A 300 mm wafer, 0.775 mm thick, is held flat on this part by vacuum 70 kPa below ambient while it turns at up to 120 rpm under fixed optics; its outer 14 mm must stay free underneath, at most 3% of its back may be touched, and never by metal. Heights count from three 13 mm rests on a 130 mm circle, each with an M4 thread: in the centre a 19.97 mm shaft end with a 5 mm vacuum bore rises to 1.85 mm, holding a 10 x 2 mm O-ring on a floor at 0.45 mm, and a 3 mm dowel at 52 mm radius, in line with one rest, rises to 2.5 mm. A silicon reference chip, 9.5 mm square and 0.7 mm thick, lies under the wafer 112 mm from the centre, sideways stops reach 70 m/s², and 150 a year go into clean air.

The wafer needs a hard, stiff support without metal, so I choose silicon carbide. The blank is pressed, machined while soft, fired, then ground and lapped.

At 266.7 mm across, the chuck leaves 16.6 mm of the wafer free. Pins 1.2 mm wide and 0.4 mm high stand at 13.4 mm pitch. I estimate 2.4 µm of sag between them, and about 13 µm over the chip, where one pin is left out, both to be tested. A 1.2 mm rim land seals the edge, and 0.8 mm lands seal the screw holes. Contact is 2.1%.

Inside the 10 mm thickness, two crossing 3 mm ducts feed twelve 1.5 mm holes. The ducts run out through the rim, where four stainless plugs, 2.9 mm wide and 6 mm long, are glued in to keep the vacuum. Screw heads sink into 9 mm bores, below the wafer.

The 5 mm screw holes are drilled after firing, since 1% scatter would shift them 0.65 mm, past the M4 screw's 0.5 mm play.

Underneath, a 2 mm recess centres the chuck on the shaft and squeezes the O-ring to 1.55 mm. A radial slot takes the dowel and fixes only the angle.

CAD program (build123d, mm):

```python
"""Chuck. The wafer lies on the pins, the rim land and a land round each screw.
The fired blank has stock for grinding, more of it at the rim, and no screw holes yet."""

from math import cos, dist, hypot, radians, sin
from build123d import *

def polar(r, angle):
    return r * cos(radians(angle)), r * sin(radians(angle))


def bolt_circle(d, n, start=0):
    return [polar(d / 2, start + 360 * i / n) for i in range(n)]


def row(pitch, n):
    return [pitch * (i - (n - 1) / 2) for i in range(n)]


PILOT_D = 20
PILOT_DEPTH = 2
DOWEL_D = 3
DOWEL_OUT = 2.5
DOWEL_AT = Rot(0, 0, 45) * Pos(52, 0)
CHUCK_D = 266.7
CHUCK_T = 10
PIN_D, PIN_H, PIN_PITCH, PIN_RING, RING_PINS, LAND_W = 1.2, 0.4, 13.4, 259, 60, 0.8
RIM_LAND = 1.2  # its inner side stays as fired; the rim is ground to follow it, within 2.7 of CHUCK_D
CHUCK_HOLES, CHUCK_CLEAR, CHUCK_BORE, CHUCK_SEAT = bolt_circle(130, 3, 45), 5, 9, 5
SUCTION_D, SUCTION_HOLES = 1.5, [p for i in (1, 2, 3) for p in bolt_circle(75.5 * i, 4)]
DUCT_D = 3
CHIP_AT = (111, -17)
CHIP_T = 0.7
CHIP_POCKET = 10
PINS = bolt_circle(PIN_RING, RING_PINS, 3) + [
    (x, y) for x in row(PIN_PITCH, 20) for y in row(PIN_PITCH, 20)
    if hypot(x, y) < PIN_RING / 2 - 4 and all(dist((x, y), p) > 7.5 for p in [*CHUCK_HOLES, CHIP_AT])]
UP = (Align.CENTER, Align.CENTER, Align.MIN)
DOWN = (Align.CENTER, Align.CENTER, Align.MAX)
TO_REAR = Rot(-90, 0, 0)
TO_RIGHT = Rot(0, 90, 0)


def above(points, z):
    return [Pos(x, y, z) for x, y in points]


def disc(d, z0, z1, mode=Mode.ADD):
    with Locations((0, 0, z0)):
        Cylinder(d / 2, z1 - z0, align=UP, mode=mode)


def bore(d, z0, z1):
    disc(d, z0, z1, Mode.SUBTRACT)


def drilled(places, d, depth):
    with Locations(*places):
        Cylinder(d / 2, depth, align=DOWN, mode=Mode.SUBTRACT)


def rim(part, d, z):
    return [e for e in part.edges().filter_by(GeomType.CIRCLE) if abs(e.radius - d / 2) + abs(e.arc_center.Z - z) < 0.001]


stock = 0
rim_stock = 0

field, top = CHUCK_T - PIN_H, CHUCK_T + stock
with BuildPart() as p:
    disc(CHUCK_D + 2 * rim_stock, -stock, top)
    chamfer(rim(p, CHUCK_D + 2 * rim_stock, -stock), 0.5 + stock + rim_stock)
    with Locations((0, 0, CHUCK_T / 2)):
        for way in (TO_RIGHT, TO_REAR):
            Cylinder(DUCT_D / 2, 2 * CHUCK_D, rotation=way, mode=Mode.SUBTRACT)
    bore(2 * DUCT_D, -stock, CHUCK_T / 2 + 2)
    bore(PILOT_D - 2 * stock, -stock, PILOT_DEPTH - stock)
    with BuildSketch(Plane.XY.offset(-stock)), Locations(DOWEL_AT):
        SlotCenterToCenter(2, DOWEL_D + 0.1)
    extrude(amount=DOWEL_OUT + 0.5 + stock, mode=Mode.SUBTRACT)
    drilled(above(SUCTION_HOLES, top), SUCTION_D, top - CHUCK_T / 2)
    if not stock:
        drilled(above(CHUCK_HOLES, top), CHUCK_CLEAR, top)
    drilled(above(CHUCK_HOLES, top), CHUCK_BORE, top - CHUCK_SEAT)
    with BuildSketch(Plane.XY.offset(field - CHIP_T)), Locations(CHIP_AT):
        Rectangle(CHIP_POCKET, CHIP_POCKET)
        with GridLocations(CHIP_POCKET, CHIP_POCKET, 2, 2):
            Circle(SUCTION_D / 2)
    extrude(amount=CHUCK_T, mode=Mode.SUBTRACT)
    with BuildSketch(Plane.XY.offset(field)):
        Circle(CHUCK_D / 2 - RIM_LAND)
        with Locations(*CHUCK_HOLES):
            Circle(CHUCK_BORE / 2 + LAND_W, mode=Mode.SUBTRACT)
        with Locations(*PINS):
            Circle(PIN_D / 2, mode=Mode.SUBTRACT)
    extrude(amount=CHUCK_T, mode=Mode.SUBTRACT)

result = p.part
```
